Two blocks on a mower's frame guide the rods of its cutting deck, and because the frame is welded, the gap between each block and its rail varies from 0.5 to 4 mm. This part fills the gap, so that the block's bush stands exactly over its rod. The block's face is 50 x 50 mm, the rail is a 50 mm square tube whose corner radii leave a flat 40 mm high, and two M12 bolts 28 mm apart, side by side along the rail, clamp the joint, which may have to hold 2.6 kN along the rail; it gets wet, and 600 are needed a year.

The fitter measures the gap and picks a thickness, so the part must be a plain flat piece that can be cut from any sheet between 0.5 and 4 mm; 2 mm is the nominal one. I make it 50 mm long, like the block, and 40 mm high, like the rail's flat: the corner radii fall away beyond it, so a taller shim would find nothing more to bear on. Two closed 13.5 mm holes fit over the bolts. Slots would let it be changed without drawing the bolts, but it could then slip out if they loosened. DC01 sheet is laser-cut, tumbled to take off the burrs, which would spoil the fit, and zinc plated, since a thick paint film would settle under the clamp. DC01 is normally sold only up to 3 mm thick, so a wider gap gets two shims together, such as 2 and 1.5 mm for 3.5 mm.

The model, in CadQuery:

```python
"""Guide shim. Its thickness is chosen, 0.5 to 4, to set the bush over its rod on the welded frame."""

import cadquery as cq

SIDES = (-1, 1)
CLEAR = {4: 4.5, 5: 5.5, 6: 6.6, 8: 9, 10: 11, 12: 13.5, 16: 17.5}
TUBE = 50
TUBE_R = 5
GUIDE_BOLT = 14
GUIDE_SHIM = 2

result = (
    cq.Workplane("XY")
    .rect(TUBE, TUBE - 2 * TUBE_R)
    .extrude(GUIDE_SHIM)
    .edges("|Z")
    .fillet(2)
    .faces(">Z")
    .workplane(origin=(0, 0, GUIDE_SHIM))
    .pushPoints([(s * GUIDE_BOLT, 0) for s in SIDES])
    .hole(CLEAR[12])
)
```
